Two mouldings sit on top of a 3 mm plastic deck and must be held down from underneath without rattling, whatever the small errors in sheet and mouldings. Six places need the same part, so 1,800 a year.

At each place a boss, 6 or 8 mm across, comes down through the deck. Its level mouth faces down and lies 6.5 mm below the deck's underside, measured on the boss's axis. It takes an M3 or a 2.9 mm screw with a head of about 5.6 mm. The deck falls toward the front at 25 degrees, and its opening ends within 5 mm ahead of that axis. At two places the next boss, 6 mm across, comes down 27 mm ahead of the axis.

The worst pull comes from a guard that stands open on one moulding: 50 N, or 75 N with margin, 65 mm above the hinge. If only the two front places resist, 61 mm from the tipping edge, each takes 75 × 65 / (2 × 61) = 40 N.

The boss mouth is level and the deck slopes, so the clip has a level foot and a tongue bent down to the deck's 25 degrees. The two planes meet 6.5 / tan 25 = 13.9 mm ahead of the screw, which is where the bend lies. The 10 mm tongue then rests on the deck, well past the opening; at two of the six places its last 1 mm reaches over the next opening. There the next boss limits the length: it begins 23.93 mm ahead of the screw. An 11 mm tongue would end at 23.91 mm, which leaves only 0.02 mm, and free, when it lies flatter, it would reach 0.2 mm too far and strike the boss. The 10 mm tongue ends at 23.00 mm, which leaves 0.9 mm, and 0.7 mm when free.

To take up errors the tongue must press. It is formed 3 degrees short of the slope, so its tip is pushed back 0.52 mm. With 21 mm from screw head to tip, the force is 3 × 190,000 × 0.427 × 0.52 / 21³ = 14 N.

The material is 301 spring steel, 0.8 mm thick and 10 mm wide, laser cut and bent with a 3.2 mm inside radius. If all 40 N hung on the tip, the stress would be 40 × 21 / 1.07 = 790 MPa. Mild steel would stay bent; hard-rolled 301 springs back. One 3.4 mm hole passes both screws.

CAD program (OpenSCAD, mm):

```openscad
// Clip. Screwed to a boss of either moulding, its tongue springs up under the deck. Drawn pressed; free, it is bent 3 degrees less.

$fn = 96;

SLOPE = 25;
M3_CLEAR = 3.4;
CLIP_W = 10;
CLIP_T = 0.8;
CLIP_R = 3.2;
CLIP_DROP = 6.5;
CLIP_TONGUE = 10;  // at 11 it would strike the next boss

eps = 0.01;
bend = -CLIP_DROP / tan(SLOPE);

// Points of an arc around a centre, from angle a to angle b.
function arc(centre, r, a, b, steps = 16) =
    [for (i = [0 : steps]) let (t = a + (b - a) * i / steps) centre + r * [cos(t), sin(t)]];

// Section of the bent sheet, its upper face on the line through the bend.
module strip() {
    centre = [bend + (CLIP_R + CLIP_T) * tan(SLOPE / 2), -CLIP_R - CLIP_T];
    tip = [bend - CLIP_TONGUE * cos(SLOPE), -CLIP_TONGUE * sin(SLOPE)];
    polygon(concat(
        [[CLIP_W / 2, 0]],
        arc(centre, CLIP_R + CLIP_T, 90, 90 + SLOPE),
        [tip, tip + CLIP_T * [sin(SLOPE), -cos(SLOPE)]],
        arc(centre, CLIP_R, 90 + SLOPE, 90),
        [[CLIP_W / 2, -CLIP_T]]
    ));
}

module clip() {
    difference() {
        rotate([90, 0, 90])
            linear_extrude(CLIP_W, center = true)
                strip();
        translate([0, 0, -CLIP_T - eps])
            cylinder(d = M3_CLEAR, h = CLIP_T + 2 * eps);
    }
}

clip();
```
